- Passes a finger's press through a drone's upper shell to a small switch, which also serves as the emergency stop. It must never hold the switch down by itself.
- Datum: top of the switch's plunger, on its axis, up positive. The plunger gives 2 N and travels 0.25 mm. The switch's board stands on soft grommets and can sink 0.2 mm under a press before a post backs it.
- The shell's hole is 4.7 mm across at its lower end, at 1.9 mm, and 4.6 at the outer skin, which slopes and crosses the axis at about 6.4 mm. Round the lower end is a flat seat 6.4 mm across.
- A washer beside it, with its upper face at 0, comes within 2.3 mm of the axis. The boss that its screw enters, above it, comes within 3.1 mm. It should keep this part from dropping out while the shell is off.
- 100,000 needed a year.

Tolerances matter most here: if shell and board sit a little close, the button must not press the switch. It therefore rests on the plunger, with its flange 0.4 mm below the shell's seat.

It is a small ABS injection moulding. The stem is 4.1 mm across at the top and 4.2 at the flange, which leaves about 0.25 mm all round in the hole, so it doesn't bind. Its top is at 7.9 mm, about 1.5 mm proud of the skin on the axis, and rounded by 0.8 mm, so a finger finds it.

The flange is 5.6 mm across and 0.6 mm thick. It can't pass the hole above, and it overlaps the washer by 0.5 mm below. Its underside is 0.9 mm above the washer. A press can use 0.2 mm as the board sinks and 0.25 of plunger travel, so 0.45 is left. A 1 mm flange would leave only 0.05. That is too little for an emergency stop: with shell and board 0.1 mm too far apart, such a flange could land on the washer before the switch works. A 2 mm stub below the flange meets the plunger.

CAD program (OpenSCAD, mm):

```openscad
// Power button. Origin: the top of its flange.

$fn = 96;

DRAFT = 0.6;
BOARD_Z = 77.7;
BOARD_THICK = 0.8;
BUTTON_D = 4.2;
BUTTON_FLANGE = 5.6;
BUTTON_FLANGE_THICK = 0.6;  // thin, so that a full press ends clear of the washer below
BUTTON_SEAT = 82.3;
BUTTON_TOP = 88.3;
BUTTON_FREE = 0.4;  // it rests on the switch this far below its seat, so that no tolerance holds the switch down
BUTTON_Z = BUTTON_SEAT - BUTTON_FREE;
PLUNGER_HIGH = 1.9;
ROUND = 0.8;
ARC_STEPS = 24;

// A drafted round peg standing on z = 0, d across at its top before the edge is rounded by r.
module peg(d, high, r) {
    centre = d / 2 + r * tan(DRAFT) - r / cos(DRAFT);
    rotate_extrude()
        polygon(concat(
            [[0, 0], [d / 2 + high * tan(DRAFT), 0]],
            [for (i = [0 : ARC_STEPS])
                let (a = DRAFT + (90 - DRAFT) * i / ARC_STEPS)
                [centre + r * cos(a), high - r + r * sin(a)]],
            [[0, high]]
        ));
}

module rod(d, low, high) {
    translate([0, 0, low])
        cylinder(d = d, h = high - low);
}

union() {
    peg(BUTTON_D - 0.1, BUTTON_TOP - BUTTON_Z, ROUND);
    rod(BUTTON_FLANGE, -BUTTON_FLANGE_THICK, 0);
    // runs on into the flange
    rod(2, BOARD_Z + BOARD_THICK + PLUNGER_HIGH - BUTTON_Z, -BUTTON_FLANGE_THICK / 2);
}
```
